In a fog nozzle, a bent liquid tube of 2 mm outside diameter must keep its tip at the edge of an air jet, and return to the same depth and angle after cleaning. Design the piece that fixes the tube to the nozzle's flat front face, 15 wide. From the tube's axis, the face ends 12 below, an M3 thread sits 5.5 below, and the air jet's hexagon, 8 across flats, is centred 8 above. An O-ring recess of 3.6 surrounds the tube in the face and has to be covered. Liquid is at 0.6 bar and may be pesticide. With ten nozzles a machine, 1,000 are needed yearly.

Depth and angle should come from the piece itself, leaving the fitter nothing to adjust. A small flat plate brazed to the tube does that: its back face sets the depth, and one countersunk M3 centres itself and sets the angle.

I saw it from 10 × 3 flat bar in 304, 13 long, which brazes well and stands the chemical. It reaches 3 above the tube's axis, enough to cover the 3.6 recess yet clear of the air jet's hexagon in any position, and 10 below, inside the face.

The tube's hole is 2.1, leaving a narrow gap for the silver braze. The 3 mm thickness takes the countersunk head with about 1.3 mm left beneath it. Both holes are drilled in a jig, so that tube and screw line up with the nozzle. The tip gets its depth and angle in the brazing: a second jig holds the plate by its countersink and the bent tube's tip in a notch. The braze is fed from the front, to keep the back face flat. One screw then removes plate and tube together.

CAD program (build123d, mm):

```python
"""Jet flange. Sets the liquid jet's depth; its countersunk screw sets the roll. Both come off together, which frees the air jet."""

from build123d import *

BACK = (1, 0, 0)
ON = (Align.CENTER, Align.CENTER, Align.MIN)
CUT = Mode.SUBTRACT
CLEAR = {3: 3.4, 4: 4.5, 5: 5.5, 6: 6.6, 8: 9}  # ISO 273 medium
SUNK_HEAD = 6.72  # ISO 10642 M3
QUILL_D = 2
FLAG_W, FLAG_T, FLAG_ENDS, FLAG_SCREW = 10, 3, (-10, 3), -5.5  # the liquid jet's flange; heights from the jet


def aim(at, z, x=None):
    """A place with its z axis along the given way."""
    return Plane(at, x_dir=x, z_dir=z).location


def turned(*points):
    """Half the section of a round piece, from (diameter, z) corners."""
    with BuildSketch(Plane.XZ) as half:
        Polygon(*[(d / 2, z) for d, z in points], align=None)
    return half.sketch


def hole(at, along, d, depth, **more):
    """A drilled hole; more: tap, tap_depth, pitch, ream, countersink."""
    return dict(at=list(at), along=list(along), d=d, depth=depth, **more)


def bores(holes):
    """What drills, taps and reamers take away."""
    cutters = []
    for h in holes:
        d = h.get("ream", h["d"])
        with BuildPart() as cutter:
            revolve(turned((0, 0), (d, 0), (d, h["depth"]), (0, h["depth"] + 0.3 * d)))
            if "tap" in h:
                Cylinder(h["tap"] / 2, h["tap_depth"], align=ON)
            if "countersink" in h:
                Cone(h["countersink"] / 2, d / 4, h["countersink"] / 2 - d / 4, align=ON)
        cutters.append(aim(h["at"], h["along"]) * cutter.part)
    return cutters


FLAG_HOLES = [hole((-FLAG_T, 0, 0), BACK, QUILL_D + 0.1, FLAG_T + 1), hole((-FLAG_T, 0, FLAG_SCREW), BACK, CLEAR[3], FLAG_T + 1, countersink=SUNK_HEAD)]

with BuildPart() as flange:
    with BuildSketch(Plane.XY.offset(FLAG_ENDS[0])):
        Rectangle(FLAG_T, FLAG_W, align=(Align.MAX, Align.CENTER))
    extrude(amount=FLAG_ENDS[1] - FLAG_ENDS[0])
    add(bores(FLAG_HOLES), mode=CUT)

result = flange.part
```
